- Closes the open underside of a drone's hollow front right arm, and is the leg that the drone lands on.
- Datum: the arm's fold pivot; x outward along the arm, z up from the arm's top face.
- Arm: a channel 8.3 mm wide inside, centred on y 4.1, with its rim at z -11.5. It ends in a round motor pod centred at (90.4, 4.1), 17.8 mm inside. The motor seat's underside is at z -4.8.
- Bosses for 1.4 mm screws face down at z -9.2, at (18, 4.7) and (73, 4.7).
- A hinge eye, 10.1 mm across, at the origin must stay free.
- Three 0.7 mm wires run from the pod to the pivot, below ribs that end at z -7.7.
- Ground: z -47. Below the arm, stay within 10 mm of the pod's axis, so that the arm can fold.
- Foot loads: 9 N up, 5 N sideways.
- Dry floors and grass; 200,000 a year.

Cover and leg are one ABS moulding, which saves a joint exactly where the landing load enters.

The cover is a 1.0 mm plate that lies inside the channel with 0.25 mm all round, flush with the rim. That leaves 2.8 mm under the ribs for the wires. Two sunk wells take the screw heads.

A landing should not bend that thin plate. A collar, 17.3 mm across with 1.2 mm walls, therefore rises from it to the underside of the motor seat and passes the 9 N straight into the pod. A 5.2 mm gap in the collar lets the wires out.

The leg tapers from 6.6 x 10.6 mm at the arm to 3.9 x 6 mm at the ground. It is hollow with 1.0 mm walls, to save mass and avoid sink marks. Sideways, 5 N on 35.5 mm gives 178 N mm, or about 3 MPa at the root. The hollow opens upward, so the tool needs no slide.

The part in build123d (millimetres):

```python
"""Front right leg."""

import math
from functools import cache
from build123d import *

WALL = 1.2  # shells and frame
THIN = 1.0  # covers and ribs
DRAFT = 1.0
RIB_DRAFT = 0.6
SMALL = dict(d=1.4, head=2.7, high=1.15, pilot=1.1, clear=1.6, boss=3.1, well=3.2, length=4)
FLOOR_Z = 24.2  # seam between belly and chassis
DECK_Z = 47.2  # underside of the deck
FRONT_PIVOT, FRONT_MOTOR, FRONT_HEADING = (20.7, -34), (105, -67), -18.8
REAR_PIVOT, REAR_MOTOR, REAR_HEADING = (22.5, 33.5), (99.5, 67), 19.3
ARM_W = 10.5
ARM_H = 11.5
ARM_WALL = 1.1
ARM_GAP = 0.2
FRONT_TOP, REAR_TOP = DECK_Z - ARM_GAP, FLOOR_Z - ARM_GAP
FRONT_ELBOW, REAR_ELBOW = 7.4, 12.2
FLARE = [(15, 0), (3.4, 5.6)]  # web behind the front arm's root; the first stands on the arm's back
REAR_ROOT_H, REAR_STEP = 7, (25.5, 31)
POD_D = 20
POD_H = 10.5
POD_CUP = 2.6
FRONT_COVER_SCREWS, REAR_COVER_SCREWS = (18, 73), (22, 67)
ROOT_WALL = 1.7
COVER_WELL_H, COVER_SCREW_OFF = 2.3, 0.65  # the screws stand aside for the wires
ARM_EYE = dict(bore=6.5, ring=10.1, notch=2.8, collar=8.7, low=-9.3)  # the arm's hinge eye, at the pivot; the cover stays clear of its ring
COLLAR = dict(gap=5.2, rib=4)  # of a cover, in the pod: its gap for the wires, and the height of its cross rib
FRONT_LEG = dict(root=(3.5, 6.6, 10.6), tip=(2.6, 3.9, 6), core=33.8)  # centre, along, across
REAR_LEG = dict(root=(4.2, 5.6, 7), tip=(4.0, 4, 5.2), core=9)
FRONT = Plane.XZ  # corners are x, z; it looks along -y


def tan(degrees):
    return math.tan(math.radians(degrees))


def rectangle(u0, u1, v0, v1, radius=0):
    return [(u0, v0, radius), (u1, v0, radius), (u1, v1, radius), (u0, v1, radius)]


def legs(corners, k):
    """A corner, and the unit steps to its two neighbours."""
    before, here, after = (Vector(*corners[i % len(corners)][:2]) for i in (k - 1, k, k + 1))
    return here, (before - here).normalized(), (after - here).normalized()


def inset(corners, depth):
    """The outline moved inward by depth; its radii follow."""
    sense = math.copysign(1, sum(a[0] * b[1] - b[0] * a[1] for a, b in zip(corners, corners[1:] + corners[:1])))
    moved = []
    for k, corner in enumerate(corners):
        here, back, on = legs(corners, k)
        n0, n1 = Vector(back.Y, -back.X) * sense, Vector(-on.Y, on.X) * sense
        place = here + (n0 + n1) * (depth / (1 + n0.dot(n1)))
        radius = corner[2] if len(corner) > 2 else 0
        convex = math.copysign(1, on.cross(back).Z * sense)
        moved.append((place.X, place.Y, max(radius - convex * depth, 0.3) if radius else 0))
    return moved


def outline(corners, plane=Plane.XY):
    """A closed line of straights and arcs."""
    ends, edges = [], []
    for k, corner in enumerate(corners):
        here, back, on = legs(corners, k)
        radius, half = corner[2] if len(corner) > 2 else 0, math.radians(back.get_angle(on)) / 2
        reach = radius / math.tan(half)
        ends.append((here + back * reach, here + (back + on).normalized() * (radius / math.sin(half) - radius) if radius else None, here + on * reach))
    for (start, middle, end), following in zip(ends, ends[1:] + ends[:1]):
        if middle is not None:
            edges.append(Edge.make_three_point_arc(start, middle, end))
        edges.append(Edge.make_line(end, following[0]))
    return plane * Wire(edges)


def prism(corners, start, end, draft=0, plane=Plane.XY):
    """The outline drawn from start to end along the plane's normal; it narrows by draft on the way."""
    first = outline(corners, plane.offset(start))
    if not draft:
        return Solid.extrude(Face(first), plane.z_dir * (end - start))
    return Solid.make_loft([first, outline(inset(corners, abs(end - start) * tan(draft)), plane.offset(end))], ruled=True)


def block(x0, x1, y0, y1, z0, z1):
    return prism(rectangle(x0, x1, y0, y1), z0, z1)


def post(at, d, start, end, draft=0, plane=Plane.XY):
    """A round pin, d across at start; it narrows by draft on the way to end."""
    foot = Plane(plane.from_local_coords((*at, start)), x_dir=plane.x_dir, z_dir=plane.z_dir * math.copysign(1, end - start))
    length = abs(end - start)
    return Solid.make_cone(d / 2, d / 2 - length * tan(draft), length, foot) if draft else Solid.make_cylinder(d / 2, length, foot)


def arm_sizes(front):
    """A left arm in its own frame: the pivot is the origin, x runs along the beam, z = 0 is its top."""
    pivot, motor, heading = (FRONT_PIVOT, FRONT_MOTOR, FRONT_HEADING) if front else (REAR_PIVOT, REAR_MOTOR, REAR_HEADING)
    pod = (Vector(motor) - Vector(pivot)).rotate(Axis.Z, -heading)
    elbow = Vector(FRONT_ELBOW if front else REAR_ELBOW, pod.Y)
    return dict(pod=(pod.X, pod.Y), elbow=elbow, crank=math.degrees(math.atan2(elbow.Y, elbow.X)), root=ARM_H if front else REAR_ROOT_H,
                screws=[(x, pod.Y + math.copysign(COVER_SCREW_OFF, pod.Y)) for x in (FRONT_COVER_SCREWS if front else REAR_COVER_SCREWS)], leg=FRONT_LEG if front else REAR_LEG,
                floor=FRONT_TOP if front else REAR_TOP)


def arm_plan(front, depth=0):
    a, half = arm_sizes(front), ARM_W / 2
    (x, y), way = a["pod"], a["elbow"].normalized()
    across, mitre, start = Vector(-way.Y, way.X) * half, half * tan(a["crank"] / 2), way * -depth
    right, left = start - across, start + across
    back = [(FLARE[0][0], y + half, 8), (*FLARE[1], 2.2), (-0.6 - depth, 3.6)] if front else [(a["elbow"].X - mitre, y + half, 8), (left.X, left.Y)]
    return inset([(right.X, right.Y), (a["elbow"].X + mitre, y - half, 4 if front else 2.5), (x - 3, y - half), (x - 3, y + half), *back], depth)


def arm_underside(front, lift=0):
    """All that lies below an arm's rim."""
    step = [] if front else [(REAR_STEP[0] + lift * 0.4, -REAR_ROOT_H + lift), (REAR_STEP[1] + lift * 0.4, -ARM_H + lift)]
    return prism([(-30, -70), (-30, -arm_sizes(front)["root"] + lift), *step, (130, -ARM_H + lift), (130, -70)], -40, 40, plane=FRONT)


POD_DECK = POD_H - ARM_H - POD_CUP  # the motor's seat


def root_lining(depth):
    """What the walls of a rear arm's root gain inside, as far as its step; their inner faces lie depth within the outline."""
    last, low = REAR_STEP[1], -ARM_H - 1
    y, half = arm_sizes(False)["pod"][1], ARM_W / 2
    run_out = [(last - 2, y + half - depth - 0.25), (last + 4, y + half - depth + 1.25), (last + 4, y - half + depth - 1.25), (last - 2, y - half + depth + 0.25)]
    hollow = [prism(corners, low, 1, DRAFT) for corners in (arm_plan(False, depth), run_out)]
    return block(-10, last + 3, -10, 20, low + 0.1, 0).cut(*hollow)


def leg(front, depth=0):
    a = arm_sizes(front)
    (x, y), size = a["pod"], a["leg"]
    top, foot = -ARM_H + (THIN if depth else 0.5), -ARM_H - size["core"] if depth else -a["floor"]

    def section(z):
        t = (z + ARM_H) / (ARM_H - a["floor"])
        centre, along, across = (p + (q - p) * t for p, q in zip(size["root"], size["tip"]))
        return outline(inset(rectangle(x + centre - along / 2, x + centre + along / 2, y - across / 2, y + across / 2, 1.4), depth), Plane.XY.offset(z))

    solid = Solid.make_loft([section(top + 0.2 * bool(depth)), section(foot)], ruled=True)
    return solid if depth else solid.fillet(0.6, solid.faces().sort_by(Axis.Z)[0].edges())


def leg_collar(front, d):
    """Reaches up to the motor's seat, so that the pod and not the cover's plate takes a landing; the rib stands on the leg's inner wall."""
    a, low = arm_sizes(front), THIN / 2 - ARM_H
    (x, y), (centre, along, _), gap = a["pod"], a["leg"]["root"], COLLAR["gap"] / 2
    outer, wall = post((x, y), d, THIN - ARM_H, POD_DECK - WALL, RIB_DRAFT), x + centre - along / 2
    ring = outer.cut(post((x, y), d - 2 * WALL, low, 0, -RIB_DRAFT), prism(rectangle(x - d, x, y - gap, y + gap), low, 0, -RIB_DRAFT))
    return ring.fuse(prism(rectangle(wall - 0.15, wall + THIN - 0.1, y - d / 2 + 0.7, y + d / 2 - 0.7), low, COLLAR["rib"] - ARM_H, RIB_DRAFT))


@cache
def arm_cover(front):
    a, depth = arm_sizes(front), ARM_WALL + 0.25
    with BuildPart() as cover:  # the plate, then the leg, its collar and the screw wells
        add([prism(arm_plan(front, depth), -ARM_H - 1, 0), post(a["pod"], POD_D - 2 * depth, -ARM_H - 1, 0)])
        add(post((0, 0), ARM_EYE["ring"] + 0.6, -ARM_H - 1, 0), mode=Mode.SUBTRACT)
        if not front:
            add(root_lining(ROOT_WALL + 0.25), mode=Mode.SUBTRACT)
        add(arm_underside(front, THIN), mode=Mode.INTERSECT)
        add(arm_underside(front), mode=Mode.SUBTRACT)
        add(leg(front))
        add(leg(front, THIN), mode=Mode.SUBTRACT)
        add(leg_collar(front, POD_D - 2 * depth))
        for at, rim in zip(a["screws"], (a["root"], ARM_H)):
            add(post(at, SMALL["well"] + 2 * THIN, 0.5 - rim, COVER_WELL_H - rim))
            add(post(at, SMALL["well"], -rim - 1, COVER_WELL_H - THIN - rim) + post(at, SMALL["clear"], -rim, 0), mode=Mode.SUBTRACT)
    return cover.part


piece = arm_cover(True)
plane = Plane.XZ

with BuildPart() as mirrored:
    add(piece)
    mirror(about=plane, mode=Mode.REPLACE)

result = mirrored.part
```
